- Short front end of the wheel-arch trim on a mower's right side. It finishes the trim between arch and nose and closes it underneath.
- Datum: the front lower corner of the wheel arch, on the flat body side; measure along that side.
- Behind: the next trim piece climbs rearward from this corner at 64 degrees. Its flat face is 48 mm wide and stands 28 mm off the body side. From the face's outer edge it falls back to the body at 34 degrees.
- Ahead: the nose panel's edge, 88 mm away, must be covered by a few millimetres.
- Underside: level with the datum corner and the nose panel's lower edge. Between them the body side hangs up to 40 mm lower, so the underside ends against its flat.
- Load: stones and spray from the tyre, a kick from a boot.
- 20 a year; painted with the body, with no visible joints.

To look like one trim, this end must continue its neighbour's section: a face 28 mm out, 48 mm high, with a slope of 34 degrees above it. I laser-cut it from 1.5 mm DC01, the grade that folds and paints well, and make two folds on the press brake.

The upper fold gives the slope, about 47 mm long, which reaches back to the body side. At the arch end it is cut back along half of the 64 degree turn, so that it meets the next piece in a mitre that can be welded and ground flush. The lower fold turns 90 degrees inward and closes the underside against spray. At its arch end it runs up to the mitre at the face and falls back by 3 mm toward the body, so that it follows the arch's edge and the weld can close the rest. A square end 8 mm short of the mitre would leave a hole 5 to 10 mm wide and 26 mm deep beside the tyre.

The face is about 95 mm long at the bottom and shorter at the top, because its rear end follows the same mitre. At the front, face, slope and lower fold are cut to one line 4 mm ahead of the nose panel's edge, measured along the body side. With 5 mm less at the bottom and 13 mm less at the slope's tip, they would stop 0.7 mm and 9 mm short of that edge and leave it bare.

Left open, the front end would be a hollow 88 mm high and 26 mm deep that faces forward and scoops up wet grass. A 1.5 mm plate, welded in 10 mm behind the front line, closes it.

The part in build123d (millimetres):

```python
"""Right nose flare.

In the result x runs rearward along the body side, y down and z out from it.
The brief's datum, the arch's front lower corner, lies at x = -629.6, y = -235, z = 0.
"""

import math
from build123d import *

UP = (0, 0, 1)
FORE = (-1, 0, 0)
AFT = (1, 0, 0)
RIGHT = (0, 1, 0)
SKIN = 1.5
BEND_R = 2
KINK_X, TAPER = -1155, 10  # ahead of the kink the flanks close in
ROOF_Z = 1190
SILL_Z = 235
NOSE = [(KINK_X, ROOF_Z), (-1690, 880), (-1815, 715), (-1862, SILL_Z)]
FRONT_ARCH = [(-1775, SILL_Z), (-1633, 530), (-1188, 530), (-1083, SILL_Z)]
FLARE_OUT, FLARE_BAND, FLARE_SLOPE = 28, 48, 34
NOSE_LAP, PLATE_BACK = 4, 10  # how far the front end covers the nose panel's edge, and how far back the plate stands that closes it


def place(x, y, z, up=UP, along=None):
    """A place with its z axis along up, and its x axis as near to along as can be."""
    up = Vector(up).normalized()
    along = Vector(along or (AFT if abs(up.X) < 0.9 else RIGHT))
    return Plane((x, y, z), along - up * along.dot(up), up).location


def rectangle(x0, y0, x1, y1, r=0):
    return [(x0, y0, r), (x1, y0, r), (x1, y1, r), (x0, y1, r)]


def at_height(a, b, z):
    return (a[0] + (b[0] - a[0]) * (z - a[1]) / (b[1] - a[1]), z)


def beside(points, d):
    """The polyline moved d to its left, with mitred corners."""
    corners = [Vector(p) for p in points]
    normals = [Vector(UP).cross((b - a).normalized()) for a, b in zip(corners, corners[1:])]
    normals = [normals[0], *normals, normals[-1]]
    return [tuple(p + (a + b) * (d / (1 + a.dot(b))))[:2] for p, a, b in zip(corners, normals, normals[1:])]


def outline(points, holes=(), plane=Plane.XY):
    """A polygon; a third number rounds that corner, or chamfers it if negative. Holes are (x, y, diameter)."""
    with BuildSketch(plane) as sketch:
        Polygon(*[p[:2] for p in points], align=None)
        for x, y, size in (p for p in points if len(p) > 2 and p[2]):
            corner = sketch.vertices().sort_by_distance((x, y, 0))[0]
            fillet(corner, size) if size > 0 else chamfer(corner, -size)
        for x, y, d in holes:
            with Locations((x, y)):
                Circle(d / 2, mode=Mode.SUBTRACT)
    return sketch.sketch


def flange(a, b, z, angle, length, ends=(2, 2, 0, 0), t=SKIN, r=BEND_R, wider=0):
    """A flange on the edge a-b of a sheet whose underside is at z and which lies to the left of that edge.
    A positive angle folds up. ends: how far it starts from a and from b, and how far its tip then spreads at each.
    wider: how far the leg reaches past its bend at both ends, to close a corner."""
    a, b = Vector(*a, z), Vector(*b, z)
    width = (a - b).length - ends[0] - ends[1]
    axis = Axis((0, 0, t + r), AFT) if angle > 0 else Axis((0, 0, -r), FORE)
    leg = Plane(Face.make_rect(1, 1).rotate(axis, abs(angle)).location)
    with BuildPart() as part:
        revolve(outline(rectangle(0, 0, width, t), plane=Plane.XZ), axis, abs(angle))
        extrude(outline([(-wider, 0), (width + wider, 0), (width + wider + ends[2], length), (-wider - ends[3], length)], plane=leg), t)
    return place(*(b + (a - b).normalized() * ends[1]), UP, a - b) * part.part


def bevel(a, b, turn_a=0, turn_b=0, slope=FLARE_SLOPE):
    """The slope from a flare's face down to the flank, mitred for the angles by which the edge turns at its ends."""
    sin, cos = math.sin(math.radians(slope)), math.cos(math.radians(slope))
    length = (FLARE_OUT - SKIN - BEND_R * (1 - cos)) / sin
    spread = [length * cos * math.tan(math.radians(turn / 2)) for turn in (turn_a, turn_b)]
    return flange(a, b, FLARE_OUT - SKIN, -slope, length, (1 + 1.5 * (turn_a < 0), 1 + 1.5 * (turn_b < 0), *spread))


def turn_at(a, b, c):
    return (Vector(b) - Vector(a)).get_angle(Vector(c) - Vector(b))


def flare_face(points):
    return outline(points, plane=Plane.XY.offset(FLARE_OUT - SKIN))


def on_taper(x):
    """How far from the kink, along the tapered flare's face, the station x lies."""
    lean = math.radians(TAPER)
    return (x - KINK_X + (FLARE_OUT - SKIN / 2) * math.sin(lean)) / math.cos(lean)


FRONT_EDGE = [(on_taper(x), z) for x, z in [(NOSE[-1][0] - 14, SILL_Z), *FRONT_ARCH]]  # starts well ahead of the nose panel's edge, to be cut along it
FRONT_BAND = beside(FRONT_EDGE, FLARE_BAND)


def front_strip(start, end):
    """A strip along the nose panel's edge; start and end are measured rearward from the flare's front end."""
    edge = [((x - KINK_X) / math.cos(math.radians(TAPER)) - NOSE_LAP, z) for x, z in NOSE[2:]]
    (a, low), (b, high) = (at_height(*edge, z) for z in (SILL_Z - 10, SILL_Z + 100))
    return outline([(a + start, low), (a + end, low), (b + end, high), (b + start, high)])


def end_plate():
    """Closes the hollow at the front; it is drawn into the middle of the sheet round it, as the weld joins them."""
    slope, low, high = math.radians(FLARE_SLOPE), SILL_Z + SKIN / 2, FLARE_OUT - SKIN / 2
    knee = SILL_Z + FLARE_BAND + BEND_R * math.tan(slope / 2)
    foot = knee + (FLARE_OUT - SKIN) / math.tan(slope)
    with BuildPart() as part:
        extrude(front_strip(PLATE_BACK, PLATE_BACK + SKIN), FLARE_OUT)
        extrude(outline([(low, 0), (foot, 0), (foot, SKIN / 2), (knee, high), (low, high, BEND_R + SKIN / 2)], plane=Plane.YZ), FRONT_EDGE[0][0], mode=Mode.INTERSECT)
    return part.part


def make_left_nose_flare():
    edge, top = FRONT_EDGE, FRONT_BAND
    low = [at_height(edge[k], top[k], SILL_Z + BEND_R + SKIN) for k in (0, 1)]
    with BuildPart() as part:
        extrude(flare_face([*low, top[1], top[0]]), SKIN)
        add(bevel(top[1], top[0], -turn_at(*top[:3])))
        add(flange(*low, FLARE_OUT - SKIN, -90, FLARE_OUT - SKIN - BEND_R, (0, 0, 0, -3)))  # closes the underside and follows the arch's edge
        extrude(front_strip(-20, 0), 2 * FLARE_OUT, both=True, mode=Mode.SUBTRACT)  # one front line for face, slope and fold
        add(end_plate())
    return part.part


result = mirror(make_left_nose_flare(), Plane.XZ)
```
